A store robot of 80 kg rolls on four castors. Each pair hangs under a cross beam that stands above the chassis plate, and this part holds beam and plate apart.

- Plate: 12 mm thick, with two 6.6 mm holes 40 mm apart along the robot.
- Beam: 12 mm thick, with two M6 threads in line with those holes. Its underside is 58 mm above the plate's top.
- The plate's edge runs at least 18 mm outboard of the hole line.
- A castor lifts the beam with up to 400 N, 90 mm outboard. This pulls the near joint apart with 600 N and presses the far one with 200 N.
- A door sill pushes each castor back with 75 N, 100 mm below the beam.
- All four castors must stand in one plane.
- 600 a year.

The height is fixed at 58 mm, and what matters is that all spacers share it. I saw them from 30 x 60 mm flat bar in 6061-T6 against one stop, so that the two sawn ends are the seats, then drill two 6.6 mm holes right through and deburr.

Long M6 screws pass from the plate into the beam's threads and carry the 600 N pull. The spacer only takes their clamping force: two screws at about 9 kN each on 1,730 mm² make some 10 MPa.

The 60 mm side lies along the robot, because the sill's push tips the beam that way: 75 x 100 = 7.5 N m, or about 190 N across the 40 mm between the screws. It also leaves 6.7 mm of metal beyond each hole. The 30 mm width ends 15 mm from the hole line, inside the plate's edge.

The model, in CadQuery:

```python
"""Castor spacer."""

import cadquery as cq

SKIRT_Z = 30
SMALL_CASTOR = (75, 25, 100, (60, 60), 2.5, (48, 48), 6.2, 24, 30, 8, 44, 9)
PLATE_T = 12
BASE_Z = SKIRT_Z
BASE_TOP = BASE_Z + PLATE_T
CASTOR_SPACER = (30, 60)
CASTOR_SPACER_HOLES = 40

BEAM_Z = SMALL_CASTOR[2]

high = BEAM_Z - BASE_TOP
spacer = (
    cq.Workplane("XY")
    .rect(*CASTOR_SPACER)
    .extrude(high)
    .faces(">Z")
    .workplane(origin=(0, 0, high))
    .pushPoints([(0, CASTOR_SPACER_HOLES / 2), (0, -CASTOR_SPACER_HOLES / 2)])
    .hole(6.6)
)

result = spacer
```
